Design the cover of a toy robot's left foot, which is screwed on a sole plate 4 mm above the floor, about 110 mm long, 58 mm wide and toed out 15°. Sizes are from the floor below the ankle pin's middle. The leg rocks 6.6° each way on the pin, 39 mm up; its end is 37 mm wide, reaches 17 mm ahead and 25 mm behind, 10 mm below the pin; its 28 mm side discs stand 26 mm out. The leg's front is notched for a tongue on the cover, from 3.5 mm inward to 16.7 mm outward and up to 53.5 mm. The sole's ankle cheeks, 16 mm across, come up through the cover between 6 mm ahead and 20 mm behind. Its tubes, for 2.6 by 8 mm tapping screws, end in sockets 5.6 mm wide and 1 mm deep, whose floors lie at (ahead, outward, up) 6, −15, 12; 6, 15, 12; and 32, −6.5, 21 mm. A 12 mm tyre turns 42 mm behind and 4 mm outward, another 41 mm ahead and 11.5 mm outward; over each, a loose pawl may lift 10° and no more. It pivots 9.5 mm ahead of the tyre's axle and 3.5 mm above it, and its back lies 7.35 mm above the axle. A toe plate is glued on top, with two upright 2.4 mm pegs at (ahead, outward) 43.8, 18.5 and 46.1, 9.8 mm. 100,000 a year.

The cover must hide the running gear and still let the leg rock. It is one ABS moulding with 1.5 mm walls, made upright, so that it leaves the mould without side cores.

A pocket 39.6 mm wide takes the leg's end, with 1.3 mm each side. Its floor is 22.5 mm up. As the leg rocks, its rear corner drops to about 26 mm, so it stays clear. Saddles in the cover's sides leave 1.6 mm under the discs. A slot of 17 by 29 mm in that floor lets the ankle's cheeks through. A tongue in the shin's notch, 50 mm high, covers the view into the leg.

Inside, three bosses of 5.4 mm meet the sole's tubes. A rib over each roller stops the pawl after 10° of lift, so it always drops back when the toy is stood up again. The rear tyre would touch the heel's thick wall, so a wheel arch there leaves 0.8 mm round it.

CAD program (FreeCAD, mm):

```python
"""Left foot. The origin is the floor below the robot's middle: the ankle pin's middle lies at (43.5, -6, 39). Ahead is -y, outward +x and up +z."""

import math
import FreeCAD as App
import Part
from FreeCAD import Vector

ARC = "arc"  # in place of a corner radius: an arc runs through this point, from the one before to the next
WALL = 1.5
END_DRAFT = 1
RIB_DRAFT = 0.6
PARTING = -1.2  # the mould's parting runs this deep inside a shell's wall
LINE_WIDTH, LINE_DEPTH = 0.8, 0.4  # panel lines
PEG_HOLE = 2.5
PILOT_D, PILOT_DEPTH = 2.05, 7.6
BOSS_D = 5.4
LEG_Y = -6
ANKLE_Z = 39
ANKLE_X = 43.5
ANKLE_R = 14
FOOT_X, TOE_OUT, BALL_Y = 45.6, 15, -27
SOLE = (2.5, 4)  # play and spring of hip and ankle tilt the sole 2.3 degrees, which lowers its edge 1.3
FOOT = [(SOLE[1], 26.8, 34, 75.5), (9, 26.5, 33, 75.2), (17, 25.9, 29.3, 73.5), (25, 24.5, 21.5, 68.5), (31, 21, 12.5, 60), (34.5, 14, 4.5, 48)]
FOOT_FULLNESS, HEEL_SKEW = (2.3, 2.55), 11.5
BUMPER = [(SOLE[1], 29.2, 30, 45), (9, 29, 29.4, 44.8), (14, 28.5, 27, 44.5), (19, 27.5, 22, 44)]
INSTEP = [(20, 22.9, 20.4, 11), (31, 22.6, 19.4, 10.6), (36, 19.5, 16, 9), (40, 13, 13, 8), (42, 5, 10, 6)]
INSTEP_Y, BUMPER_END, HEEL_PLATE = -14, -13, (20, 22)
TONGUE, TONGUE_HALF = [(-36, 15), (-34.5, 39, 10), (-24, 50.3, 12), (-15.5, 50.3, 1.8), (-15, 15)], 7.6
TOE_PEGS, TOE_LINE = [(-4.5, -46.5), (4.5, -46.5)], [(12.5, -43.5), (22.5, -38.5)]
DECK_Z, POCKET = 22.5, (19.8, -21.5, 27.3)
CHEEK_IN = 6
CHEEK_OUT = 8
TYRE_D = 12
ROLLERS = [(47.5, 36), (55, -47)]
PAWL_AT = (-9.5, 3.5)
TYRE_ROOM = 0.8  # between the rear tyre and the heel
PAWL_BACK, PAWL_LIFT, PAWL_STOP = (0, 7.35), 10, 1.2  # the top of the hook, from the axle; a rib stops it, long before the pawl could fall over
FOOT_SCREWS = [(28.5, -12, 12), (58.5, -12, 12), (37, -38, 21)]


def polar(radius, angle, centre=(0, 0)):
    return centre[0] + radius * math.cos(math.radians(angle)), centre[1] + radius * math.sin(math.radians(angle))


def flipped(points):
    return [(-p[0], *p[1:]) for p in points]


def across(points):
    """A whole path from its half at +x."""
    return points + flipped([p for p in points[::-1] if p[0]])


def moved_by(points, du, dv=0):
    return [(p[0] + du, p[1] + dv, *p[2:]) for p in points]


def box_outline(u0, u1, v0, v1, radius=0):
    return [(u0, v0, radius), (u1, v0, radius), (u1, v1, radius), (u0, v1, radius)]


def shifted(points, by, closed=True):
    """A line of points (u, v, corner radius) moved to its right."""
    flat, out = [Vector(p[0], p[1], 0) for p in points], []
    for k, p in enumerate(flat):
        a, b = (p - flat[k - 1]).normalize(), (flat[(k + 1) % len(flat)] - p).normalize()
        a, b = (b if not closed and k == 0 else a), (a if not closed and k == len(flat) - 1 else b)
        spot = p + Vector(a.y + b.y, -a.x - b.x, 0) * (by / (1 + a.dot(b)))
        radius = points[k][2] if len(points[k]) > 2 else 0
        out.append((spot.x, spot.y, radius if radius in (0, ARC) else max(radius + by * math.copysign(1, a.cross(b).z), 0.2)))
    return out


def grown(points, by):
    area = sum(a[0] * b[1] - a[1] * b[0] for a, b in zip(points, points[1:] + points[:1]))
    return shifted(points if area > 0 else points[::-1], by)


def outline(points, plane):
    """A closed wire through points (u, v, corner radius) on a plane (origin, u direction, v direction)."""
    origin, u, v = plane
    flat, runs = [origin + u * p[0] + v * p[1] for p in points], []
    for k, p in enumerate(flat):
        before, after, radius = flat[k - 1], flat[(k + 1) % len(flat)], (*points[k], 0)[2]
        if radius in (0, ARC):
            runs.append((before, p, after) if radius else (p,))
            continue
        half = (before - p).getAngle(after - p) / 2
        run = min(radius / math.tan(half), 0.48 * (before - p).Length, 0.48 * (after - p).Length)
        a, b = (before - p).normalize(), (after - p).normalize()
        runs.append((p + a * run, p + (a + b).normalize() * (run * (1 - math.sin(half)) / math.cos(half)), p + b * run))
    edges = []
    for run, following in zip(runs, runs[1:] + runs[:1]):
        if len(run) == 3:
            edges.append(Part.Arc(*run).toShape())
        if (following[0] - run[-1]).Length > 1e-6:
            edges.append(Part.LineSegment(run[-1], following[0]).toShape())
    return Part.Wire(edges)


def sheet(axis, at):
    """The plane square to an axis; its u, v are y, z for "x", x, z for "y" and x, y for "z"."""
    x, y, z = Vector(1, 0, 0), Vector(0, 1, 0), Vector(0, 0, 1)
    return {"x": (x * at, y, z), "y": (y * at, x, z), "z": (z * at, x, y)}[axis]


def prism(points, axis, start, end, draft=0.0, true_at=None):
    """An outline drawn out along an axis. It narrows from start to end by the draft, and has its given size at true_at."""
    true_at, slope = start if true_at is None else true_at, math.copysign(math.tan(math.radians(draft)), (end - start) * draft)
    wires = [outline(grown(points, (true_at - at) * slope), sheet(axis, at)) for at in (start, end)]
    if not draft:
        return Part.Face(wires[0]).extrude(sheet(axis, end)[0] - sheet(axis, start)[0])
    return Part.makeLoft(wires, True, True)


def turned(profile, origin):
    """A profile of (radius, height) revolved about an upright axis; its heights run downward."""
    origin, axis = Vector(*origin), Vector(0, 0, -1)
    return Part.Face(outline(profile, (origin, Vector(-1, 0, 0), axis))).revolve(origin, axis, 360)


def smooth(rows, count):
    """Rows at even steps, on curves that pass through the given ones without overshoot."""
    steps = [math.hypot(b[0] - a[0], max(abs(v - u) for u, v in zip(a[1:], b[1:]))) for a, b in zip(rows, rows[1:])]
    rates = [[(v - u) / h for u, v in zip(a, b)] for a, b, h in zip(rows, rows[1:], steps)]
    slopes = [rates[0], *([2 * p * q / (p + q) if p * q > 0 else 0 for p, q in zip(a, b)] for a, b in zip(rates, rates[1:])), rates[-1]]
    out = []
    for i in range(count):
        s, k = i * sum(steps) / (count - 1), 0
        while k < len(steps) - 1 and s > steps[k]:
            s, k = s - steps[k], k + 1
        t, h = s / steps[k], steps[k]
        out.append([(1 + 2 * t) * (1 - t) ** 2 * a + t * (1 - t) ** 2 * h * p + t * t * (3 - 2 * t) * b + t * t * (t - 1) * h * q
                    for a, b, p, q in zip(rows[k], rows[k + 1], slopes[k], slopes[k + 1])])
    return out


def offset_rows(rows, by):
    """Rows (z, half width, front, back) of the surface that lies so far outside."""
    out = []
    for k, row in enumerate(rows):
        a, b = rows[max(k - 1, 0)], rows[min(k + 1, len(rows) - 1)]
        slopes = [(b[i] - a[i]) / (b[0] - a[0]) for i in (1, 2, 3)]
        mean = sum(slopes) / 3
        rise = -by * mean / math.hypot(1, mean)
        out.append((row[0] + rise, *(r + by * math.hypot(1, s) + s * rise for r, s in zip(row[1:4], slopes))))
    return out


def spline(points, ways):
    """A cubic curve through points at the parameters 0, 1, 2 and so on, with the given derivatives at its two ends."""
    second, last_but_one = points[0] + ways[0] * (1 / 3), points[-1] - ways[1] * (1 / 3)
    count = len(points) - 2
    diagonal = [7 / 12, *[2 / 3] * (count - 2), 7 / 12]
    right = points[1:-1]
    right[0] = right[0] - second * 0.25
    right[-1] = right[-1] - last_but_one * 0.25
    for k in range(1, count):
        factor = 1 / (6 * diagonal[k - 1])
        diagonal[k] -= factor / 6
        right[k] = right[k] - right[k - 1] * factor
    inner = [right[-1] * (1 / diagonal[-1])]
    for k in range(count - 2, -1, -1):
        inner.append((right[k] - inner[-1] * (1 / 6)) * (1 / diagonal[k]))
    curve = Part.BSplineCurve()
    curve.buildFromPolesMultsKnots([points[0], second, *inner[::-1], last_but_one, points[-1]], [4, *[1] * count, 4],
                                   [float(k) for k in range(len(points))], False, 3)
    return curve.toShape()


def arch(x, y, z, half, depth, fullness, skew=0.0):
    """Half a section, from x + half round to x - half. Fullness 2 is an ellipse; its crown lies skew to the side."""
    turns = [k * math.pi / 200 for k in range(201)]
    rises = [math.sin(t) ** (2 / fullness) if 0 < k < 200 else 0 for k, t in enumerate(turns)]
    fine = [Vector(x + half * math.copysign(abs(math.cos(t)) ** (2 / fullness), math.cos(t)) + skew * r ** 4, y + depth * r, z) for t, r in zip(turns, rises)]
    run = [0]
    for a, b in zip(fine, fine[1:]):
        run.append(run[-1] + (b - a).Length)
    points = [fine[0]]
    for k in range(1, 12):
        s = run[-1] * k / 12
        i = sum(r <= s for r in run) - 1
        points.append(fine[i] + (fine[i + 1] - fine[i]) * ((s - run[i]) / (run[i + 1] - run[i])))
    points.append(fine[-1])
    ways = [Vector(0, math.copysign(run[-1] / 12, way * depth), 0) for way in (1, -1)]
    return spline(points, ways)


def dome(rows, by=0.0, fullness=(2.5, 2.5), y=0.0, count=20, sink=0.0, skew=0.0):
    """A body that is moulded upward, lofted through rows (z, half width, front, back); its foot reaches sink lower, and its back lies skew to the side."""
    laid = offset_rows(smooth(rows, count), by)
    laid[0] = (rows[0][0] - sink, *laid[0][1:])
    wires = [Part.Wire([arch(0, y, z, half, -front, fullness[0]), arch(0, y, z, half, back, fullness[1], skew)]) for z, half, front, back in laid]
    return Part.makeLoft(wires, True, False, False, 8)


def lines(paths, axis, start, end, width=LINE_WIDTH):
    """Thin walls along open paths, to cut panel lines with."""
    return [prism(shifted(p, width / 2, False) + shifted(p, -width / 2, False)[::-1], axis, start, end) for p in paths]


def screw_boss(at, reach=30):
    """The boss that a screw cuts its thread in, and its pilot hole."""
    wider, root, deep = reach * math.tan(math.radians(RIB_DRAFT)), BOSS_D / 2, PILOT_DEPTH
    return (turned([(0, 0), (BOSS_D / 2 - 0.3, 0), (BOSS_D / 2, -0.4), (root + wider, -reach), (0, -reach)], at),
            turned([(0, 0.5), (PILOT_D / 2 + 0.5, 0.5), (PILOT_D / 2, -0.4), (PILOT_D / 2 - deep / 105, -deep), (0, -deep)], at))


FOOT_FRAME = App.Placement(Vector(FOOT_X, LEG_Y, 0), App.Rotation(Vector(0, 0, 1), TOE_OUT))


def in_foot(shape):
    """A shape moved from the foot's own frame to its place."""
    return shape.transformed(FOOT_FRAME.toMatrix())


def foot_skin(by):
    return dome(FOOT, by, FOOT_FULLNESS, BALL_Y, sink=-min(by, 0), skew=HEEL_SKEW)


def bumper_limit(by):
    return prism([(-80, -5), (BUMPER_END + 3 + by, -5), (BUMPER_END - 8 + by, BUMPER[-1][0] + by - 0.3), (-80, BUMPER[-1][0] + by - 0.3)], "x", -40, 40)


def foot_body(by):
    """Toe dome, side bumpers, instep armour and tongue, less the pocket in which the leg and its ankle discs swing."""
    bumper = dome(BUMPER, by, (2.8, 3), BALL_Y, sink=-min(by, 0)).common(bumper_limit(by))
    instep = dome(INSTEP, by, (3, 3), INSTEP_Y)
    crown = Part.makeLoft([outline(grown(TONGUE, by - drop), sheet("x", x)) for x, drop in ((-9, 2.4), (-6.2, 0.4), (-3, 0), (3, 0), (6.2, 0.4), (9, 2.4))], True, True)
    tongue = crown.common(prism(box_outline(-TONGUE_HALF - by, TONGUE_HALF + by, -40, -10), "z", 24 if by >= 0 else 18, 55, END_DRAFT, 42))
    half, front, back = POCKET
    pocket = prism(grown(moved_by(across([(half, front, 13), (half, back, 18)]), ANKLE_X, LEG_Y), -by), "z", DECK_Z + by, 60, -END_DRAFT)
    clear = ANKLE_R + 1.6
    saddle = prism(grown([(LEG_Y - clear, ANKLE_Z - clear, 15), (LEG_Y + clear, ANKLE_Z - clear, 15), (LEG_Y + clear + 2, 60), (LEG_Y - clear - 2, 60)], -by), "x", 0, 90)
    inner_rim = prism(grown([(LEG_Y - 18, DECK_Z, 5), (LEG_Y + 18, DECK_Z, 5), (LEG_Y + 20, 60), (LEG_Y - 20, 60)], -by), "x", 0, ANKLE_X - 10)  # it would run out to a knife edge
    if not by:
        root = prism(box_outline(-TONGUE_HALF, TONGUE_HALF, -25, TONGUE[-1][0] - 0.05), "z", DECK_Z - 1, 26, END_DRAFT, 42)
        tongue = tongue.fuse(root.common(crown)).removeSplitter()
    body = in_foot(foot_skin(by).fuse([bumper, instep]).removeSplitter())
    return body.cut([pocket, saddle, inner_rim]).fuse(in_foot(tongue)).removeSplitter()


def foot_core():
    return foot_body(PARTING).fuse(Part.makeBox(300, 300, 50, Vector(-100, -150, SOLE[1] + 0.5 - 50)))


def pawl_stop(x, y):
    """A rib across the foot over a roller. The pawl's back meets its edge, so the pawl drops back however the toy has lain."""
    pivot = Vector(y + PAWL_AT[0], TYRE_D / 2 + PAWL_AT[1], 0)
    edge = pivot + App.Rotation(Vector(0, 0, 1), PAWL_LIFT).multVec(Vector(*PAWL_BACK, 0) - Vector(*PAWL_AT, 0))
    return prism(box_outline(x - CHEEK_IN + 0.5, x + CHEEK_IN - 0.5, edge.x - PAWL_STOP, edge.x), "z", 40, edge.y, RIB_DRAFT, edge.y)


def heel_relief():
    """A wheel arch inside the heel's thick wall, open below, in which the rear tyre runs free."""
    (x, y), axle, r = ROLLERS[0], TYRE_D / 2, TYRE_D / 2 + TYRE_ROOM
    profile = [(y, 0), (y + r + 0.1, 0), (y + r, axle), (*polar(r, 45, (y, axle)), ARC), (y, axle + r)]
    return prism(profile, "x", x - CHEEK_OUT, x + CHEEK_OUT).common(prism(box_outline(x - CHEEK_IN, x + CHEEK_IN, y - r, y + 2 * r), "z", -1, 2 * r, END_DRAFT, SOLE[1]))


def make_left_foot():
    bosses, pilots = zip(*(screw_boss(at, reach=20) for at in FOOT_SCREWS))
    heel = foot_skin(1.3).common(prism([(HEEL_PLATE[0] - 1, 0), (60, 0), (60, HEEL_PLATE[1]), (HEEL_PLATE[0] + 2, HEEL_PLATE[1], 2)], "x", -40, 40))
    foot = foot_body(0).fuse(in_foot(heel)).removeSplitter()
    foot = foot.cut(foot_body(-WALL))
    inside = bosses[0].fuse([*bosses[1:], *(pawl_stop(*at) for at in ROLLERS)])
    foot = foot.fuse(inside.common(foot_core())).removeSplitter()
    foot = foot.cut([*pilots, heel_relief()])
    foot = foot.cut(prism(box_outline(ANKLE_X - CHEEK_OUT - 0.6, ANKLE_X + CHEEK_OUT + 0.6, LEG_Y - 6.6, LEG_Y + 22.8, 0.5), "z", DECK_Z - 3, DECK_Z + 1))  # the sole's cheeks come through
    skin = foot_skin(-LINE_DEPTH)
    foot = foot.cut([in_foot(line.cut(skin)) for line in lines([TOE_LINE, flipped(TOE_LINE)], "z", 19.5, 40)])
    foot = foot.cut([in_foot(Part.makeCylinder(PEG_HOLE / 2, 17, Vector(x, y, 18))) for x, y in TOE_PEGS])
    return foot.removeSplitter()


result = make_left_foot()
Part.show(result)
```
